Two motor controllers sit inside each wing of a drone and lose about 57 W together in hover. Design the cover that carries and cools them. It closes an opening in the wing's lower skin, 112.6 mm along the span by 78.6 mm along the chord, and in forward flight air flows along the chord outside. The opening lies some 145 mm outside the rotors' discs, and a flight hovers for about two minutes in all. From the opening's middle, four fixing points for 2.9 mm screws lie at ±49.4 mm along the span and ±31 mm along the chord. Each controller is 80 × 30 mm, weighs 75 g and lies along the span, 17 mm before or behind the middle, with two M3 threads 68 mm apart. All screws go in from outside. The wing may be wet or hot from the sun. Eighty a year are needed.

Sealed inside a plastic wing, the controllers can lose their heat only through this cover. A flat sheet of this size has 0.008 m² outside. Fifteen fins, 15 mm high and 1.3 mm thick, bring that to about 0.043 m². In forward flight, at an assumed 40 W/m²K, they shed most of the hover's heat within five minutes.

In hover the air outside is nearly still. At an assumed 10 W/m²K, 57 W would in time warm the plate by some 130 K, which is far too much. The plate's 105 g and the controllers' 150 g take up about 230 J/K, however, so two minutes of hover warm them by some 30 K even with no air at all. This is still to be measured, and until then the aircraft must not hover for longer.

If a stock 6063 profile with these fins can be found, it gives this shape without milling. It is sawn to 76 mm, drilled and anodised. Otherwise the gaps are milled from 17 mm plate with a 6 mm cutter, as eighty covers take only some 6 m of profile a year, too little to pay for a die. The plate is 110 mm wide and its base 2 mm thick. The fins run along the chord, with the air.

Their pitch of 7.6 mm follows from the screws. It leaves gaps of 6.3 mm. The holes 49.4 mm from the middle fall in the middle of a gap, and those at 34 mm only 0.2 mm beside it. A 5.7 mm screw head therefore fits between the fins, with 0.1 mm to spare at the tightest, and a key reaches it.

The part in CadQuery (millimetres):

```python
"""Heat plate."""

import cadquery as cq

BOXES = {"controller": (30, 80, 15)}
BAY_PLATE = (110, 76, 2)
BAY_SCREWS = (49.4, 31)
BAY_CONTROLLERS = (-17, 17)
HEAT_FINS, HEAT_FIN, HEAT_PITCH = 15, (1.3, 15), 7.6  # they stand in the open air under the wing: thickness, height


def box_holes(kind):
    return [(0, j * (BOXES[kind][1] / 2 - 6)) for j in (-1, 1)]


BAY_HOLES = [(i * BAY_SCREWS[0], j * BAY_SCREWS[1]) for i in (-1, 1) for j in (-1, 1)]
BAY_CONTROLLER_HOLES = [(x, y) for y in BAY_CONTROLLERS for _, x in box_holes("controller")]


def make_heat_plate():
    width, length, base = BAY_PLATE
    fin, high = HEAT_FIN
    return (
        cq.Workplane("XY")
        .box(width, length, base, centered=(True, True, False))
        .rarray(HEAT_PITCH, 1, HEAT_FINS, 1)
        .rect(fin, length)
        .extrude(-high)
        .pushPoints(BAY_HOLES + BAY_CONTROLLER_HOLES)
        .circle(3.4 / 2)
        .cutBlind(base)
    )


result = make_heat_plate()
```
